On top of a drone's battery we want to carry two small electronic units, with the battery strap as the only thing to hold on to.

Origin: underside of the part, on the strap's middle line; x is forward and the strap runs along y. It is 15 mm wide and 1.5 mm thick. One layer has to hold the part so that it doesn't slide. A second layer then passes over the top in the same track, so keep x within ±7.5 mm low there.

Ahead of the strap sits a positioning module, 18 mm square, facing the sky, with its plug at the front. Behind the strap goes a receiver of 18 x 11 x 3.2 mm. Both must push in and come out without tools. Together they weigh under 10 g, so shocks of ten times gravity give about 1 N. Outdoor use, -10 to 40 °C, with crashes. Yearly need: 1,500.

If the material itself grips, no clips or screws are needed, so the holder is one soft moulding in TPU, which also survives crashes.

The tray in front has a pocket 17.8 mm wide for the 18 mm module, 4 mm deep, and a pad on its rear wall presses the module forward. A 9 mm notch in the front wall lets the plug out. Behind the strap a narrow pocket takes the receiver on edge. Two ribs leave 2.9 mm for its 3.2 mm and have a chamfer to lead it in.

Tray and pocket stand 16 mm apart, so the strap runs between them. It passes over a 1.5 mm saddle and under two keepers, where 1.2 mm of height pinches its 1.5 mm. The keepers' tops are at 4.7 mm, below the 7.5 mm walls, which leaves the track for the second layer.

Seen from above, keepers and saddle don't overlap, so the mould opens straight and needs no slides.

The part in CadQuery (millimetres):

```python
"""Module holder. Rides on the strap: a tray for the positioning module ahead of it, a pocket for the receiver behind."""

import cadquery as cq

SIDES = (1, -1)  # left, right
DRAFT = 1
HOLDER_W = 23.4
HOLDER_H = 7.5
HOLDER_CORNER_R = 1.5
HOLDER_GAP, TRAY_L, BOX_L, HOLDER_FLOOR, HOLDER_EDGE = 16, 23.4, 7.5, 1.5, 0.4
MODULE, MODULE_DEPTH, PLUG_W, TRENCH_W = 17.8, 4, 9, 3.5  # the soft tray grips an 18 mm positioning module
PAD_T, PAD_W = 0.8, 12.5  # on the tray's rear wall
TRAY_X, BOX_X, BOX_POCKET = (HOLDER_GAP + TRAY_L) / 2, -(HOLDER_GAP + BOX_L) / 2, (4, MODULE)
GRIP_Y, GRIP_W, GRIP_GAP, GRIP_LEAD = 5.4, 1.2, 2.9, 0.8  # two ribs pinch a receiver of 18 x 11 x 3.2
KEEPER_L, KEEPER_W, KEEPER_T, KEEPER_Y, SADDLE_W = 18.6, 5, 2, 8.5, 10  # belt loop round the strap
STRAP_T = 1.5
KEEPER_Z = HOLDER_FLOOR + STRAP_T - 0.3  # the keepers pinch the strap
ON_BASE = (True, True, False)


def level(z, x=0, y=0):
    return cq.Workplane("XY", origin=(x, y, z))


def rounded(length, width, radius):
    return cq.Sketch().rect(length, width).vertices().fillet(radius)


tray, box = (
    level(0, x)
    .placeSketch(rounded(length, HOLDER_W, HOLDER_CORNER_R))
    .extrude(HOLDER_H, taper=DRAFT)
    .edges(">Z")
    .fillet(HOLDER_EDGE)
    for x, length in ((TRAY_X, TRAY_L), (BOX_X, BOX_L))
)

# The strap passes over a saddle and under two keepers
holder = tray.union(box).union(level(0).box(KEEPER_L, SADDLE_W, HOLDER_FLOOR, centered=ON_BASE))
for j in SIDES:
    holder = holder.union(level(KEEPER_Z, 0, j * KEEPER_Y).box(KEEPER_L, KEEPER_W, KEEPER_T, centered=ON_BASE))

for x, size, depth in (
    (TRAY_X - PAD_T / 2, (MODULE + PAD_T, MODULE), MODULE_DEPTH),
    (TRAY_X + (MODULE - TRENCH_W) / 2 - HOLDER_EDGE, (TRENCH_W, MODULE - 2 * HOLDER_EDGE), HOLDER_H - HOLDER_FLOOR),
    (TRAY_X + TRAY_L / 2, (2 * TRENCH_W, PLUG_W), HOLDER_H - HOLDER_FLOOR),
    (BOX_X, BOX_POCKET, HOLDER_H - HOLDER_FLOOR),
):
    holder = holder.cut(level(HOLDER_H, x).placeSketch(rounded(*size, 0.6)).extrude(-depth, taper=DRAFT))

# A pad presses the module forward
pad = (
    level(HOLDER_H - MODULE_DEPTH, TRAY_X - MODULE / 2 - PAD_T)
    .rect(2 * PAD_T, PAD_W)
    .extrude(MODULE_DEPTH, taper=DRAFT)
)
holder = holder.union(pad)

# Ribs in the receiver's pocket, with a lead-in
wall, stand = BOX_X - BOX_POCKET[0] / 2, BOX_POCKET[0] - GRIP_GAP
for j in SIDES:
    rib = (
        level(HOLDER_FLOOR, wall, j * GRIP_Y)
        .rect(2 * stand, GRIP_W)
        .extrude(HOLDER_H - HOLDER_FLOOR - HOLDER_EDGE, taper=DRAFT / 2)
        .faces(">Z")
        .edges(">X")
        .chamfer(GRIP_LEAD)
    )
    holder = holder.union(rib)

# The tray's floor is cored from below
core = (
    level(0, TRAY_X - TRENCH_W / 2 - 1)
    .placeSketch(rounded(MODULE - TRENCH_W - 2, MODULE, 1))
    .extrude(HOLDER_H - MODULE_DEPTH - HOLDER_FLOOR, taper=DRAFT)
)
holder = holder.cut(core)

result = holder
```
